- One half of a small hanging weight for a pool cleaner's bumper. Two of these, from one mould, close face to face and stay closed.
- Datum: the weight's centre; the joint is the plane y = 0, z up.
- Inside: a steel slug, 22 mm across and 16 mm long along y, about 48 g.
- Above: the weight hangs from a 6.6 mm rod that slopes at 45° in the joint plane, its axis about 44 mm above the centre. The closed pair must go round it, slide along it for 46 mm and swing 45° each way.
- The rod's ends are closed off, so the weight can't be threaded on.
- Load: its own weight, with knocks against pool walls.
- The slug stands pool water, so the joint needn't be watertight; no sharp edges, as it may touch a vinyl liner.
- 100,000 a year.

Since the rod's ends are closed, the pair has to be shut round it, and for good. PP welds ultrasonically and is cheap to mould, so I split the weight on its joint plane.

To use one mould for both halves, a lip stands on one side of the slug's pocket and a rebate on the other. Turned about z, each half fits its twin. Ridges 0.5 mm high on the lip and on the loop's crown melt to make the weld.

The bob is 26 mm across and 20 mm thick when closed, with 1.8 mm of wall round the slug's pocket and rounded edges.

A strap 2 mm thick, and 11 mm wide at its top, rises into a teardrop loop. It has to be tall: a 6.6 mm rod at 45° takes up 6.6 / 0.707 + 11 = 20 mm of height within the strap's width. The loop is 11 mm wide inside at the top and narrows toward the bob.

The outer edges of the strap, and those of the small raised pad on the loop's flank, could scuff a vinyl liner if they were square, so they are rounded to 0.5 mm. The strap's sides taper evenly from the top down, so that the round runs on without a break.

CAD program (build123d, mm):

```python
"""Weight shell."""

from functools import cache
from math import radians, tan
from build123d import *

DRAFT, BORE_DRAFT = 1, 0.6
PLAY = 0.2  # clearance of small moulded faces
TONGUE = 1.2
BOB_R, BOB_HALF, BOB_EDGE_R = 13, 10, 2
STRAP_W, STRAP_T, STRAP_TAPER, STRAP_BLEND, LOOP_R, LOOP_HEIGHT = 11, 2, 2, 4, 7.5, 49
CLASP, CLASP_T = (5, 9), 0.7
STRAP_EDGE_R = 0.5  # on the outer edges of the strap and the clasp, which may touch a vinyl liner
SLUG_D, SLUG_HALF, BOB_LIP = 22, 8, 1  # the slug's weight helps the cleaner to stand upright under water
BOB_DIRECTOR, BOB_DIRECTOR_TIP, BOB_DIRECTOR_ARC = 0.5, 60, 150  # height and angles of the ridges that the ultrasonic weld melts away
FAR = 200


def polygon(*points):
    """A face through the points, in either sense."""
    face = Face(Wire.make_polygon(points))
    return face if face.normal_at().Z > 0 else -face


def loop_outline(inset):
    """Half of the teardrop loop, seen along x: y across the seam, z up from the bob's middle."""
    r = LOOP_R - inset
    with BuildSketch() as outline:
        with BuildLine():
            top = CenterArc((0, LOOP_HEIGHT), r, 90, -98)
            root = top @ 1 + (top % 1) * ((top @ 1).Y - BOB_R + 1) / -(top % 1).Y
            Polyline(top @ 1, root, (-FAR, root.Y), (-FAR, (top @ 0).Y), top @ 0)
        make_face()
    return outline.sketch


@cache
def make_weight_shell():
    """One of two like halves, which close round the slug and the rod."""
    with BuildPart() as shell:
        with BuildSketch(Plane.YZ) as profile:
            add(loop_outline(0))
            add(loop_outline(STRAP_T), mode=Mode.SUBTRACT)
            # A foot within the bob, so that the strap's blend and its rounded edges run out inside
            with Locations((1, BOB_R - 1)):
                Rectangle(BOB_HALF - BOB_EDGE_R - 1.5, 1, align=(Align.MIN, Align.MAX))
            fillet(profile.vertices().sort_by_distance((STRAP_T, BOB_R - 1))[0], STRAP_BLEND)
        extrude(amount=STRAP_W, both=True)
        with BuildSketch(Plane.XZ):
            Trapezoid(STRAP_W, LOOP_HEIGHT + LOOP_R, 90 - STRAP_TAPER, rotation=180, align=(Align.CENTER, Align.MAX))
        extrude(amount=FAR, both=True, mode=Mode.INTERSECT)
        split(bisect_by=Plane.XZ, keep=Keep.BOTTOM)
        # The round on both edges of the crown runs on down the strap
        crown = shell.faces().filter_by(GeomType.CYLINDER).sort_by(Axis.Z)[-1]
        fillet(crown.edges().filter_by(Axis.X, reverse=True), STRAP_EDGE_R)
        with BuildSketch(Plane.XZ.offset(-LOOP_R + 1.5)), Locations((0, LOOP_HEIGHT - 1)):
            RectangleRounded(*CLASP, 2)
        extrude(amount=-1.5 - CLASP_T)
        fillet(shell.faces().sort_by(Axis.Y)[-1].edges(), STRAP_EDGE_R)
        with BuildSketch(Plane.XZ):
            Circle(BOB_R)
        extrude(amount=-BOB_HALF, taper=DRAFT)
        fillet(shell.faces().sort_by(Axis.Y)[-1].edges(), BOB_EDGE_R)
        with BuildSketch(Plane.XZ):
            Circle(SLUG_D / 2 + PLAY)
        extrude(amount=-SLUG_HALF - PLAY, taper=BORE_DRAFT, mode=Mode.SUBTRACT)
        # A lip on one side of the seam lies in the rebate of the other half
        for side, grow, depth, mode in ((1, 0, TONGUE, Mode.ADD), (-1, PLAY / 2, -TONGUE, Mode.SUBTRACT)):
            with BuildSketch(Plane.XZ):
                Circle(SLUG_D / 2 + BOB_LIP + grow)
                Circle(SLUG_D / 2 + PLAY - 4 * grow, mode=Mode.SUBTRACT)
                with Locations((side * (BOB_R + 2 - grow), 0)):
                    Rectangle(2 * BOB_R, 2 * BOB_R, mode=Mode.INTERSECT)
            extrude(amount=depth, taper=2 * DRAFT, mode=mode)
        # Energy directors on the lip and on one side of the loop's crown
        base = BOB_DIRECTOR * tan(radians(BOB_DIRECTOR_TIP / 2))
        ridge = polygon((0, -base), (0, base), (-BOB_DIRECTOR, 0))
        with BuildSketch(Plane.XY.rotated((0, -BOB_DIRECTOR_ARC / 2, 0))), Locations(((SLUG_D + PLAY + BOB_LIP) / 2, -TONGUE)):
            add(ridge, rotation=90)
        revolve(axis=Axis.Y, revolution_arc=BOB_DIRECTOR_ARC)
        with BuildSketch(Plane.YZ.offset(PLAY)), Locations((0, LOOP_HEIGHT + LOOP_R - STRAP_T / 2)):
            add(ridge)
        extrude(amount=STRAP_W / 2 - 2 * PLAY)
    return shell.part


result = make_weight_shell()
```
